A clear cap covers three indicator lamps on the painted steel front of an outdoor box, and this gasket keeps rain from creeping in under it. Take the middle lamp's axis as datum, with the long way upright. The cap's underside has a recess 38 mm wide and 92 mm high with 4 mm corners, and it closes to 1.3 mm above the steel. Six 3 mm pegs pass through the gap: at 41.5 mm above and below the datum, and at 14.5 mm to each side, 17 mm up and down. The lamp heads are 14.6 mm across, 24 mm apart on the upright centre line, and must stay uncovered. It will see sun, frost and years of steady squeeze. Make 2,000 a year.

The gap is fixed at 1.3 mm, so thickness sets the squeeze. Sheet of 2 mm is pressed by 0.7 mm, or 35%: enough to follow a painted surface without crushing the cells. I choose closed-cell EPDM sponge, which soaks up no water and stands weather.

The outline fills the recess at 38 × 92 mm. The opening is 20 × 74 mm, which clears the lamp heads by 2.7 mm at the sides and leaves a band 9 mm wide all round. The pegs run down the middle of that band, with 3 mm of sponge on both sides of each. That keeps a sealing path outside every peg hole, and 3 mm is also about as narrow a web as I want to cut in sponge. The peg holes are 3 mm, so the sponge fits snugly round them.

It is flat with square-cut edges, so a steel-rule die cuts it in one stroke.

CAD program (build123d, mm):

```python
"""Window gasket."""

from build123d import *

RIM = (40, 94, 5)
RIM_LIP = 1
GASKET, OPENING = (RIM[0] - 2 * RIM_LIP, RIM[1] - 2 * RIM_LIP, RIM[2] - RIM_LIP), (20, 74, 2)
GASKET_T = 2
PEGS = [(0, -41.5), (0, 41.5), *[(x, y) for x in (-14.5, 14.5) for y in (-17, 17)]]
PEG_D = 3

with BuildPart() as gasket:
    with BuildSketch():
        RectangleRounded(*GASKET)
        RectangleRounded(*OPENING, mode=Mode.SUBTRACT)
        with Locations(PEGS):
            Circle(PEG_D / 2, mode=Mode.SUBTRACT)
    extrude(amount=GASKET_T)

result = gasket.part
```
